Sound from an acoustic modem must leave from a point clear above the hull of an underwater vehicle, and this mast carries the transducer there. Heights are from the hull's axis, lengths from the middle of the mast's seat. The nose has a flat at 70 mm, sunk in its round skin of 76.2 mm radius, with pointed ends, 34.6 mm wide and 108.8 mm long. In it are M4 threads 41 mm ahead and behind, and a 14 mm hole 10 mm ahead. A head 60 mm wide and 56 mm long is bonded on at 165 mm, centred 13 mm behind the middle. The transducer's lead ends in a plug 13 mm across and 28 mm long, which must pass down through the mast. Speed is up to 5 m/s, depth 300 m. One hundred a year.

The plug decides the thickness. It is stiff and 28 mm long, so it needs a straight 14 mm bore, slanting from the hole in the nose to the middle of the head. A foil 25 to 26 mm thick leaves over 4 mm of resin on either side and still slips through the water at 5 m/s. The mast is otherwise solid, so depth can't crush it, and it is printed in tough resin standing on its pad.

The pad fills the nose's flat with 0.3 mm to spare and follows the hull's round skin on top, so no step is left in the flow. The foil is 64 mm long at the foot, which keeps it clear of the screws at ±41 mm. Their countersunk heads lie below the skin. Towards the top the foil thickens to 30 mm and ends in a 3 mm plate, 58 by 54 mm, that gives the bonded head a broad seat.

CAD program (CadQuery, mm):

```python
"""Bow mast."""

import math
import cadquery as cq

CLEARANCE = {2.5: 2.9, 3: 3.4, 4: 4.5, 5: 5.5, 6: 6.6}
HULL_R = 76.2
FOIL_EDGE = 0.9  # trailing edges
BOW_MAST_TOP = 165
BOW_MAST_ROWS = [(73, 32, -32, 26), (92, 26, -32, 26), (125, 18, -34, 25), (150, 13, -37, 25), (163, 12, -38, 30)]
BOW_HEAD = (60, 15, -41, 195)  # width, front, back, top
PAD_SEAT = 70
PAD_WIDTH = 34
PAD_SCREW_TOP = 74.6
BOW_MAST_PAD, BOW_MAST_SCREW_Y = 108, 41
TRANSDUCER_Y = -13
MAST_LEAD_Y = 10
MAST_LEAD_D = 14


def foil(height, lead, trail, thick):
    """A symmetrical four-digit foil across Z, with its nose toward +Y."""
    shares, sides = [(k / 6) ** 2 for k in range(7)], []
    half = lambda s: 5 * (thick - 0.3 * FOIL_EDGE) * (0.2969 * math.sqrt(s) - 0.126 * s - 0.3516 * s**2 + 0.2843 * s**3 - 0.1036 * s**4) + s * FOIL_EDGE / 2
    for way in (1, -1):
        points = [cq.Vector(way * half(s), lead + (trail - lead) * s, height) for s in shares]
        tangents = [cq.Vector(points[1].x, 0, 0), points[-1] - points[-2]]
        sides.append(cq.Edge.makeSpline(points, tangents, parameters=list(range(len(points))), scale=False))
    return cq.Wire.assembleEdges([sides[0], cq.Edge.makeLine(sides[0].endPoint(), sides[1].endPoint()), sides[1]])


def pad_outline(length):
    """The pad's pointed outline."""
    x, tip = PAD_WIDTH / 2, length / 2
    return [(0, -tip), (x, x - tip), (x, tip - x), (0, tip), (-x, tip - x), (-x, x - tip)]


def head_block(head, z, height, less=0.0):
    width, front, back, _ = head
    return (
        cq.Workplane("XY", origin=(0, (front + back) / 2, z))
        .rect(width - 2 * less, front - back - 2 * less)
        .extrude(height)
        .edges("|Z")
        .fillet(3)
    )


def cable_bore(start, end, d):
    way = cq.Vector(end) - cq.Vector(start)
    return cq.Workplane(obj=cq.Solid.makeCylinder(d / 2, way.Length, cq.Vector(start), way))


def nose_pad(length):
    """The plate that fills a flat of the nose, flush with its skin."""
    hull = cq.Workplane("XZ").circle(HULL_R).extrude(length, both=True)
    return cq.Workplane("XY", origin=(0, 0, PAD_SEAT)).polyline(pad_outline(length)).close().extrude(10).intersect(hull)


def pad_hole():
    """Sinks a screw's head under the round skin of the pad."""
    r = CLEARANCE[4] / 2
    return (
        cq.Workplane("XZ")
        .polyline([(0, 2), (4.5, 2), (4.5, 0), (r, r - 4.5), (r, -6), (0, -6)])
        .close()
        .revolve(360, (0, 0), (0, 1))
    )


BOW_MAST_SCREWS = [(0, way * BOW_MAST_SCREW_Y, PAD_SCREW_TOP) for way in (-1, 1)]
BOW_MAST_WAY = ((0, MAST_LEAD_Y, PAD_SEAT - 2), (0, TRANSDUCER_Y, BOW_MAST_TOP + 2))

mast = (
    nose_pad(BOW_MAST_PAD)
    .union(cq.Workplane(obj=cq.Solid.makeLoft([foil(*row) for row in BOW_MAST_ROWS])))
    .union(head_block(BOW_HEAD, BOW_MAST_TOP - 3, 3, 1))
    .cut(cable_bore(*BOW_MAST_WAY, MAST_LEAD_D))
)
for place in BOW_MAST_SCREWS:
    mast = mast.cut(pad_hole().translate(place))

result = mast
```
